In a humanoid's shoulder this part joins the roll drive to the arm's twist drive. Datum: where the roll axis (x) meets the twist axis (y, along the arm), in mm.

- Roll drive: output face at x = 31, looking +x. Twist drive: output face at y = 60.5, looking −y.
- Each output is 35 across, with six M3 threads on a 29 circle taking 5 of screw, a 10 spigot 2 high, and a 3 dowel at 14.5 radius, toward +y on the roll drive and −x on the twist drive.
- A rear support cheek is screwed on at x = −25 by two M3 at y = 55.5, z = ±13.
- A front cover needs two M3 threads at y = 38, z = ±11.
- Between x = −25 and 31, keep clear of a 41 radius round the roll axis.
- The twist must stop at ±131°. Round that output the arm has a lip, 35.6 to 44 across and 0.5 to 2.7 beyond the face, with a 302° gap centred on +x.
- Either drive peaks at 18.5 N m. 400 a year.

Two drive faces at right angles, both with fitted bores, want one stiff piece with its seats cut true to each other. It is milled from 7075.

A 5 mm plate lies on the roll output and runs out to a 10 mm plate across the arm. The cross plate starts at y = 50.5, well outside the 41 mm that must stay clear. It is 10 mm thick so that the rear cheek's screws find metal in its edge. A pocket 38 mm across thins it to 5 mm at the twist output, where M3 × 10 countersunk screws then reach 5 mm into the flange.

Between its two seats the 5 mm plate is narrowest at the cover's two threads, where 38 mm of width is left. If it took the full 18.5 N m across its face, without help from the rear cheek, it would see 18,500 / (38 × 5² / 6) = 117 MPa. 7075 bears about four times that.

The twist stop is a lug on the output face, 40° wide and 2.7 mm high. In the 302° gap it leaves 131° each way.

The part in CadQuery (millimetres):

```python
"""Shoulder yoke."""

import math
import cadquery as cq

TWIST_Y = 60.5
SHOULDER_ROLL_FACE = 31
LEAD = 0.4  # lead-in chamfers
LIP = 2.5
DOWEL_D = 3
CHEEK_GAP = 1
STOP_D = 40
STOP_ARC = 40
STOP_PLAY = 0.3  # of lug and lip, from flange and retainer

# The small joint drive
LENGTH = 55
FLANGE = (35, 5.5)  # diameter, thickness
OUTPUT = (29, 3, 5)  # circle, thread, engaged length
PILOT = 10

SHOULDER_CHEEK = SHOULDER_ROLL_FACE - LENGTH - CHEEK_GAP  # inner face of the support cheek


def polar(r, angle):
    return r * math.cos(math.radians(angle)), r * math.sin(math.radians(angle))


def output_seat(link, origin, toward, up):
    """Cuts the pilot bore, dowel holes and screw holes by which a link sits on an output flange."""
    origin, up = cq.Vector(*origin), cq.Vector(*up)
    grip = 10 - OUTPUT[2]
    face = cq.Workplane(cq.Plane(origin, toward, up * -1))
    heads = cq.Workplane(cq.Plane(origin + up * grip, toward, up))
    dowel = DOWEL_D + 0.03
    link = link.copyWorkplane(face).pushPoints([(0, 0)]).cskHole(PILOT, PILOT + 2 * LEAD, 90)
    link = link.copyWorkplane(face).pushPoints([(OUTPUT[0] / 2, 0)]).cskHole(dowel, dowel + 0.6, 90)
    return link.copyWorkplane(heads).polarArray(OUTPUT[0] / 2, 30, 360, 6).cskHole(3.4, 6.72, 90)


x, y = SHOULDER_ROLL_FACE, TWIST_Y - 10

# Plate on the arm twist drive, drawn taut from a round of radius 31 to the front plate
r = 31
tangent = math.degrees(math.atan2(22, x + 5) + math.acos(r / math.hypot(x + 5, 22)))
tx, tz = polar(r, tangent)
back_z = math.sqrt(r**2 - SHOULDER_CHEEK**2)
yoke = (
    cq.Workplane("XZ", origin=(0, y, 0))
    .moveTo(SHOULDER_CHEEK, -back_z)
    .threePointArc((0, -r), (tx, -tz))
    .lineTo(x + 5, -22)
    .lineTo(x + 5, 22)
    .lineTo(tx, tz)
    .threePointArc((0, r), (SHOULDER_CHEEK, back_z))
    .close()
    .extrude(-(TWIST_Y - y))
)

# Front plate on the shoulder roll drive
front = (
    cq.Workplane("YZ", origin=(x, 0, 0))
    .moveTo(y, -22)
    .lineTo(y, 22)
    .lineTo(0, 22)
    .threePointArc((-22, 0), (0, -22))
    .close()
    .extrude(5)
)
yoke = yoke.union(front)
yoke = yoke.cut(cq.Workplane("XZ", origin=(0, y, 0)).circle(38 / 2).extrude(-5))

yoke = output_seat(yoke, (SHOULDER_ROLL_FACE, 0, 0), (0, 1, 0), (1, 0, 0))
yoke = output_seat(yoke, (0, TWIST_Y, 0), (-1, 0, 0), (0, -1, 0))

# Stop lug of the arm twist, in the ring of room between flange and retainer
inside, outside = FLANGE[0] / 2 + STOP_PLAY, STOP_D / 2
lug = (
    cq.Workplane("XZ", origin=(0, TWIST_Y, 0))
    .moveTo(*polar(inside, -STOP_ARC / 2))
    .lineTo(*polar(outside, -STOP_ARC / 2))
    .threePointArc((outside, 0), polar(outside, STOP_ARC / 2))
    .lineTo(*polar(inside, STOP_ARC / 2))
    .threePointArc((inside, 0), polar(inside, -STOP_ARC / 2))
    .close()
    .extrude(-(FLANGE[1] - LIP - STOP_PLAY))
)
yoke = yoke.union(lug)

# Tapped holes for the cheek, blind with run-out and drill point
d, pitch = 3, 0.5
thread = 10 - 3 + 1.6 * pitch
core, drilled = d - pitch, thread + 1.6 * pitch
tap = (
    cq.Workplane("XY")
    .polyline([
        (0, 0),
        (0, d / 2),
        (thread, d / 2),
        (thread, core / 2),
        (drilled, core / 2),
        (drilled + core / 2 * math.tan(math.radians(20)), 0),
    ])
    .close()
    .revolve(360, (0, 0, 0), (1, 0, 0))
)
for z in (13, -13):
    yoke = yoke.cut(tap.translate((SHOULDER_CHEEK, TWIST_Y - 5, z)))

# Tapped holes through the front plate
yoke = (
    yoke.copyWorkplane(cq.Workplane("YZ", origin=(x + 5, 0, 0)))
    .pushPoints([(38, 11), (38, -11)])
    .hole(3)
)

result = yoke
```
